Two hand knobs clamp a routing template on its bolts, and come off whenever the template is changed. No tool may be needed.

Your datum is the top of a nylon washer, 25.4 mm across. A 1/4-20 bolt stands out of it by 9 mm on the tallest setting, by 28 mm on the normal one and by 47 mm with no spacers under the template, so the knob has to work over that whole range.

A snatching cutter asks for 1.6 kN of pull in the bolt. Allow for a dry, dusty thread. Clamping hardware stands 47 mm behind the bolt, and the knob must turn freely in front of it. Annual quantity: 2,000.

The thread is dry and dusty and the wide hub rubs on nylon. With friction of 0.2 at both, the torque factor is about 0.35, so for 1.6 kN on a 6.35 mm thread the hand must give about 3.6 N·m. Wings spanning 68 mm let two fingers do that with about 59 N each at 30 mm radius, a firm twist but within a hand's strength, and they sweep 34 mm, clear of the hardware behind.

The bolt may stand out 47 mm, so the 17 mm hub is open at the top, with an 8 mm mouth. It holds a brass insert 16 mm long, which suits repeated removal and still catches all 9 mm of thread on the tallest setting.

The body is glass-filled nylon. The wings rise outward, so fingertips fit between them and the template. They are 7 mm thick at the root and blend into the 19 mm hub with a 26 mm radius. Cores from below leave walls of 2 to 2.6 mm along the wings' sides and top, which avoids sink marks there. The wing tips stay about 4 mm thick and the hub 4.2 mm round the insert, so slight sinks may show at both; they spoil only the looks. The parting line follows the wings' underside.

CAD program (FreeCAD, mm):

```python
"""Wing knob."""

import math

import FreeCAD as App
import Part
from FreeCAD import Vector

INSERT_D = 10.5
WING_INSERT_L = 16
DRAFT = 1
HUB_D, HUB_MOUTH = 19, 8
WING_SPAN, WING_T, WING_BLEND, WING_CURVE_R, WING_EDGE_R = 68, 7, 26, 6, 1.2
WING_UNDER = [(12, 4), (22, 12.5), (36, 15)]  # side view: radius, height
WING_OVER = [(7, 17), (18, 24.5), (36, 28)]
WING_SKIN, WING_CORE = 2.6, [(10, 2.8), (17, 1.4), (30, 1.1)]  # the wings are cored from below


def below_wing(line, drop=0):
    """All that lies under one of the wing's side lines."""
    end = line[-1][0]
    points = [(-x, z - drop) for x, z in line[::-1]] + [(x, z - drop) for x, z in line]
    points += [(end, -WING_SPAN), (-end, -WING_SPAN)]
    outline = Part.makePolygon([Vector(x, WING_SPAN / 2, z) for x, z in points + points[:1]])
    body = Part.Face(outline).extrude(Vector(0, -WING_SPAN, 0))
    bends = [
        e
        for e in body.Edges
        if abs(e.CenterOfMass.y) < 0.1 and abs(e.CenterOfMass.x) < end - 0.1
    ]
    return body.makeFillet(WING_CURVE_R, bends)


def core_outline(z):
    """Section of one wing's core at height z, rounded where its sides bend inwards."""
    inset = z * math.tan(math.radians(DRAFT / 2))
    (x0, y0), (x1, y1), (x2, y2) = WING_CORE
    a = math.atan2(y0 - y1, x1 - x0)
    b = math.atan2(y1 - y2, x2 - x1)
    inner = Vector(x0 + inset, y0 - inset * math.tan(a) - inset / math.cos(a), z)
    outer = Vector(x2 - inset, y2 + inset * math.tan(b) - inset / math.cos(b), z)
    bend = [
        Vector(x1 - inset * math.sin(t), y1 - inset * math.cos(t), z)
        for t in (a, (a + b) / 2, b)
    ]
    inner_low, outer_low = Vector(inner.x, -inner.y, z), Vector(outer.x, -outer.y, z)
    bend_low = [Vector(p.x, -p.y, z) for p in bend]
    edges = [
        Part.LineSegment(inner_low, bend_low[0]),
        Part.Arc(*bend_low),
        Part.LineSegment(bend_low[2], outer_low),
        Part.LineSegment(outer_low, outer),
        Part.LineSegment(outer, bend[2]),
        Part.Arc(*bend[::-1]),
        Part.LineSegment(bend[0], inner),
        Part.LineSegment(inner, inner_low),
    ]
    return Part.Wire([e.toShape() for e in edges])


foot = WING_UNDER[0][1]

# the core starts in the open air below the wings
core = Part.makeLoft([core_outline(foot / 2), core_outline(WING_OVER[-1][1])], True, True)
core = core.fuse(core.mirror(Vector(0, 0, 0), Vector(1, 0, 0)))
core = core.common(below_wing(WING_OVER, WING_SKIN))

tip = WING_SPAN / 2 - WING_T / 2  # centre of the wing's round end
reach = HUB_D / 2 + WING_BLEND
blend_y = WING_T / 2 + WING_BLEND
blend_x = math.sqrt(reach**2 - blend_y**2)  # the blend meets the wing here


def knob_outline(height):
    """Section of hub and wings at a height above the foot."""
    inset = height * math.tan(math.radians(DRAFT))
    side = WING_T / 2 - inset
    hub_r = HUB_D / 2 - inset
    blend_r = WING_BLEND + inset
    hub_x, hub_y = blend_x * hub_r / reach, blend_y * hub_r / reach  # and the hub here
    half = math.asin(blend_x / reach) / 2
    mid_x, mid_y = blend_x - blend_r * math.sin(half), blend_y - blend_r * math.cos(half)
    edges = []
    for s in (1, -1):

        def at(x, y):
            return Vector(s * x, s * y, foot + height)

        edges += [
            Part.LineSegment(at(blend_x, -side), at(tip, -side)),
            Part.Arc(at(tip, -side), at(tip + side, 0), at(tip, side)),
            Part.LineSegment(at(tip, side), at(blend_x, side)),
            Part.Arc(at(blend_x, side), at(mid_x, mid_y), at(hub_x, hub_y)),
            Part.Arc(at(hub_x, hub_y), at(0, hub_r), at(-hub_x, hub_y)),
            Part.Arc(at(-hub_x, hub_y), at(-mid_x, mid_y), at(-blend_x, side)),
        ]
    return Part.Wire([e.toShape() for e in edges])


knob = Part.makeLoft([knob_outline(0), knob_outline(WING_OVER[-1][1])], True, True)
knob = knob.common(below_wing(WING_OVER))
rim = [
    e
    for e in knob.Edges
    if min(v.Z for v in e.Vertexes) > WING_OVER[0][1] - 0.1 and abs(e.CenterOfMass.y) > 0.1
]
knob = knob.makeFillet(WING_EDGE_R, rim).cut(below_wing(WING_UNDER))

hub = Part.makeCone(HUB_D / 2 - foot * math.tan(math.radians(DRAFT)), HUB_D / 2, foot)
insert_hole = Part.makeCylinder(INSERT_D / 2, WING_INSERT_L)
mouth = Part.makeCylinder(HUB_MOUTH / 2, WING_OVER[-1][1])

result = knob.fuse(hub).cut(core).cut(insert_hole).cut(mouth).removeSplitter()
Part.show(result)
```
